A patient's calf, about 38 N, rests in a sling between two parallel frame tubes, 20 mm thick and 220 mm apart. Distances run along the tubes from the knee's axis. The tubes end at 306 mm; a steel bow joins them from below between about 230 and 275 mm, with its ends welded to their outer sides up to 5 mm above the tubes' axes; and on top of each, at 291 mm, stands a 12 mm boss with a clamp knob over it, which holds the foot support's rod in the tube. The sling must come off without tools for cleaning, withstand disinfectant, and not creep along the tubes as the leg moves. 200 machines a year need one each.

The sling is one piece of 2 mm polyester with a polyurethane coat, which wipes clean, cut flat to 133 × 408 mm. It hangs with sides sloping at 35°, so each side pulls with about 38 / (2 × sin 35°) = 33 N.

The bow blocks the middle of each tube from below, so I leave a 50 mm gap in the part that wraps round. On the knee's side of the gap a 52 mm flap goes round the tube and back up to the sling, where one press stud closes it. On the foot's side there is no room for a flap beside the clamp, so a short ear lies over the tube, with a 13 mm wide opening that hooks over the boss.

The bosses stop the sling from creeping. To take it off, the two studs are opened and both clamp knobs unscrewed, all by hand. The knobs must come off one at a time: the ear is lifted off its boss and the knob tightened again before the other is loosened. With both out, the foot support can slide from the tubes and fall. As drawn, only each flap's corner toward the knee is rounded, to 5 mm; all others are square. Before the sling is made, the other outer corners need the same 5 mm, and the inner corners of the gap and the openings 2 mm, as fabric tears from a sharp inner corner.

CAD program (OpenSCAD, mm):

```openscad
// Calf sling. The origin lies on the underside of its middle, 240 mm from the knee's axis; x runs toward the foot, z up.

$fn = 96;
eps = 0.1;

SIDES = [-1, 1];  // near, far
FRAME_Y = 110;
FRAME_D = 20;
CALF_END = 306;
KNOB_IN = 15;
BOSS_D = 12;
SLING_W = 133;
SLING_T = 2;
SLING_SLOPE = 35;
SLING_TAB = 20;
STUD_IN = 27;
STUD_GAP = 3.5;
CALF_SLING_AT = 240;
CALF_FLAP = 52;
CALF_EAR = 31;

WRAP_R = FRAME_D / 2 + 0.05;
TUCK_R = 3;
SLOPE_SIN = sin(SLING_SLOPE);
SLOPE_COS = cos(SLING_SLOPE);
TUCK_AT = WRAP_R / tan(SLING_SLOPE / 2) - STUD_GAP / SLOPE_SIN;  // where the flap turns down, a press stud's height under the sling
TUCK_SET = (TUCK_R + SLING_T) * tan(SLING_SLOPE / 2);
SLING_STRAIGHT = TUCK_AT + STUD_GAP * tan(SLING_SLOPE / 2) + TUCK_SET + SLING_TAB;
SLING_FLAT = 10;
SLING_R = (FRAME_Y - SLING_FLAT - WRAP_R * SLOPE_SIN - SLING_STRAIGHT * SLOPE_COS) / SLOPE_SIN;
STUD_RUN = SLING_STRAIGHT - SLING_TAB / 2;  // down the sling from the tube
STUD_R = 2.1;
CORNER_R = 5;
CALF_STUDS = [-SLING_W / 2 + STUD_IN];
FLAP_END = 540;  // degrees round the tube that lie past the end of a flap

// Centres of the tube and of the flap's last bend, as [y, z]
TUBE = [FRAME_Y, SLING_R * (1 - SLOPE_COS) + SLING_STRAIGHT * SLOPE_SIN - WRAP_R * SLOPE_COS];
TUCK = TUBE - [TUCK_AT - TUCK_SET, WRAP_R + SLING_T + TUCK_R];

// Angles run from the top outward, in steps of one degree.
function arc(centre, r, from, to) =
    [for (a = [from : (from < to ? 1 : -1) : to]) centre + r * [sin(a), cos(a)]];

function reversed(p) = [for (i = [len(p) - 1 : -1 : 0]) p[i]];

// One face of the strip, h above its underside, up to an angle round the tube
function skin(h, end) = concat(
    [[-SLING_FLAT, h]],
    arc([SLING_FLAT, SLING_R], SLING_R - h, 180, 180 - SLING_SLOPE),
    arc(TUBE, WRAP_R + h, -SLING_SLOPE, min(end, 180)),
    end > 180 ? concat(
        arc(TUCK, TUCK_R + SLING_T - h, 0, -SLING_SLOPE),
        [TUCK + (TUCK_R + SLING_T - h) * [-SLOPE_SIN, SLOPE_COS] - SLING_TAB * [SLOPE_COS, SLOPE_SIN]]
    ) : []
);

// Extrudes a [y, z] profile from x0 to x1.
module along_x(x0, x1) {
    translate([x0, 0, 0])
        rotate([90, 0, 90])
            linear_extrude(x1 - x0)
                children();
}

module strip(x0, x1, end) {
    along_x(x0, x1)
        polygon(concat(skin(0, end), reversed(skin(SLING_T, end))));
}

// From the tube's axis, with y up the slope of the sling and z square to it
module on_slope() {
    translate([0, TUBE[0], TUBE[1]])
        rotate([SLING_SLOPE, 0, 0])
            children();
}

// Lets a clamp boss through, between two angles round the tube; the first lies on the straight.
module boss_window(x0, x1, a0, a1) {
    run = (-SLING_SLOPE - a0) * PI / 180 * (WRAP_R + SLING_T / 2);
    reach = 2 * WRAP_R;
    turn = SLING_SLOPE + a1;
    along_x(x0, x1)
        polygon([
            [-run, 0],
            [-run, reach],
            [reach * sin(turn), reach],
            [reach * sin(turn), reach * cos(turn)],
            [0, 0]
        ]);
}

module tab_corner() {
    translate([-SLING_W / 2, -SLING_STRAIGHT, WRAP_R - STUD_GAP - SLING_T - eps])
        linear_extrude(SLING_T + 2 * eps)
            difference() {
                translate([-eps, -eps]) square(CORNER_R + eps);
                translate([CORNER_R, CORNER_R]) circle(CORNER_R);
            }
}

// Buttoned round the tubes on the knee's side of the bow; on the foot's side an ear hooks over each clamp boss.
module calf_sling_half() {
    boss = CALF_END - KNOB_IN - CALF_SLING_AT;
    ear = SLING_W / 2 - CALF_EAR;
    r = BOSS_D / 2 + 0.5;

    difference() {
        union() {
            strip(-SLING_W / 2, SLING_W / 2, 45);
            strip(ear, SLING_W / 2, 90);
            strip(-SLING_W / 2, CALF_FLAP - SLING_W / 2, FLAP_END);
        }
        on_slope() {
            boss_window(boss - r, boss + r, -50, 43);
            tab_corner();
            // through the sling and the tab under it
            for (x = CALF_STUDS)
                translate([x, -STUD_RUN, WRAP_R - STUD_GAP - SLING_T - eps])
                    cylinder(r = STUD_R, h = STUD_GAP + 2 * SLING_T + 2 * eps);
        }
    }
}

union() {
    for (s = SIDES)
        mirror([0, s < 0 ? 1 : 0, 0])
            calf_sling_half();
}
```
